- Joins an upright travel gearmotor of 46 kg to the deck of a rail crane. All positions are from the output axis, x along the rail, y to the rear.
- Gearmotor: flat underside with four M10 threads, 18 mm deep, at x ±60, y ±42.
- Deck: flat, with M12 threads at (-75, -125), (5, -125), (85, -125), (-75, 125) and (85, 125).
- A 47.6 mm spacer turns on the axis and passes down to a pinion. Its mesh with a fixed rack must be adjustable.
- Pinion force: 5.3 kN peak along the rail, 123 mm below the deck's top.
- Room: a mast foot at x = -115, a wheel slot at x = 138, the deck's edge at y = 150.
- 40 a year, painted surroundings, dry.

The gearmotor's own threads would be hidden by the deck, so the plate is screwed to it first and the pair then goes down from above. That asks for a flat underside: the four M10 holes are countersunk from below.

The peak force gives 5.3 × 0.123 = 0.65 kN m. Across the deck screws' 160 mm that is 4.1 kN, or about 2 kN on each of two screws. A 12.7 mm plate of S355 takes the countersinks and still leaves solid metal above them.

Laser cutting makes the outline and all holes in one setting, and the countersinks follow. The plate is 245 by 295 mm, which stays 5 mm from the mast foot and 3 mm from the wheel slot. The corners have a 12 mm radius.

The deck holes are 14 mm for M12, so the whole drive can shift 1 mm each way to set the pinion's mesh. The 62 mm hole in the middle leaves 7 mm around the spacer.

The model, in FreeCAD:

```python
"""Drive plate."""

import FreeCAD as App
import Part
from FreeCAD import Vector

SIDES = (-1, 1)
T13 = 12.7
CLEAR = {3: 3.4, 4: 4.5, 5: 5.5, 6: 6.6, 8: 9, 10: 11, 12: 13.5, 16: 17.5}  # ISO 273; holes in which a piece is set are wider
SINK = 2.24  # head of ISO 10642, in diameters

DRIVE_PLATE_X, DRIVE_PLATE_Y = (-110, 135), (-150, 145)
DRIVE_BOLTS = [(-75, -125), (5, -125), (85, -125), (-75, 125), (85, 125)]
TRAVEL_GEAR_TAPS = [(60 * i, 42 * j) for i in SIDES for j in SIDES]


def drill(x, y, d):
    return Part.makeCylinder(d / 2, T13, Vector(x, y, 0))


def sink(x, y, d):
    """A 90 degree countersink, open at the underside of the plate."""
    r, head = CLEAR[d] / 2, SINK * d / 2
    return Part.makeCone(head, r, head - r, Vector(x, y, 0))


corner = 12

piece = Part.makeBox(DRIVE_PLATE_X[1] - DRIVE_PLATE_X[0], DRIVE_PLATE_Y[1] - DRIVE_PLATE_Y[0], T13,
                     Vector(DRIVE_PLATE_X[0], DRIVE_PLATE_Y[0], 0))
piece = piece.makeFillet(corner, [e for e in piece.Edges if e.BoundBox.ZLength > T13 / 2])

bores = [drill(x, y, CLEAR[10]) for x, y in TRAVEL_GEAR_TAPS]
bores += [drill(x, y, 14) for x, y in DRIVE_BOLTS]
bores += [drill(0, 0, 62)]
piece = piece.cut(bores)
piece = piece.cut([sink(x, y, 10) for x, y in TRAVEL_GEAR_TAPS])

result = piece.removeSplitter()
Part.show(result)
```
